- Carries the position sensor and the field terminals inside a valve actuator. Datum: the centre shaft's axis; heights from the plate's underside.
- Three M3 pillars hold it, at (-15, -30), (15, -30) and (-35, 49).
- Potentiometer: axis (0, -30), M10 neck with a nut, body Ø22 below, and a Ø2.6 peg 9 mm to +x that stops it turning.
- Terminal strip: 71 x 16.5 mm, lengthwise on x = -35, with M2.5 screws at y ±28.
- Clear: cams within 16 mm of the shaft, 1 mm below; a stack of switches beyond x 21.3 where y is -27 to 1, which rises 1.2 mm above the plate's underside; a circuit board beyond x -22 where y is over 25; the cover, 78 mm from (12, 0).
- An electrician's screwdriver presses on the terminals, say with 50 N.
- Dry, some condensation; 3,000 a year.

Sensor and terminals lie at right angles round the shaft, so the plate is an L. One arm, 18 mm wide, carries the potentiometer; the other, 12 mm wide, the terminal strip. The corner between them leaves the shaft and cams free.

It is flat and full of holes, so it is laser cut from galvanised sheet, which needs no later coat.

The screwdriver sets the thickness. The long arm spans about 80 mm between pillars. At 2 mm, 50 N in its middle bends it by 0.3 mm and stresses it to some 130 N/mm², before the strip itself helps.

The M2.5 threads are tapped straight into the sheet, over four turns deep, so no nuts are needed below. The neck's hole is 10.3 mm and the peg's 3 mm, enough to drop the potentiometer in while the peg still stops it from turning.

CAD program (CadQuery, mm):

```python
"""Potentiometer plate. Its arm holds the terminal strip above the housing's rim."""

import cadquery as cq

FEEDBACK_N = 42
POT_N = 18
POT_PLATE_T = 2
POT_Y = -(FEEDBACK_N + POT_N) / 2
POT_BUSH = 10
POT_PEG = 9
STRIP_X, STRIP_POLES = -35, range(-32, 33, 8)  # live, neutral, three for the end contacts; earth, which screens these from command, common and position
STRIP_SCREWS = [(STRIP_X, STRIP_POLES[0] + 4), (STRIP_X, STRIP_POLES[-1] - 4)]
POT_POSTS = [(-15, POT_Y), (15, POT_Y), (STRIP_X, 49)]

front, back, left, right, end = POT_Y - 9, POT_Y + 9, STRIP_X - 6, STRIP_X + 6, POT_POSTS[-1][1] + 5.5
corners = [(left, front), (20.5, front), (20.5, back), (right, back), (right, end), (left, end)]
plate = cq.Workplane("XY").polyline(corners).close().extrude(POT_PLATE_T).edges("|Z").fillet(3)
for d, places in ((POT_BUSH + 0.3, [(0, POT_Y)]), (3, [(POT_PEG, POT_Y)]), (3.4, POT_POSTS), (2.5, STRIP_SCREWS)):
    plate = plate.pushPoints(places).circle(d / 2).cutBlind(POT_PLATE_T)

result = plate
```
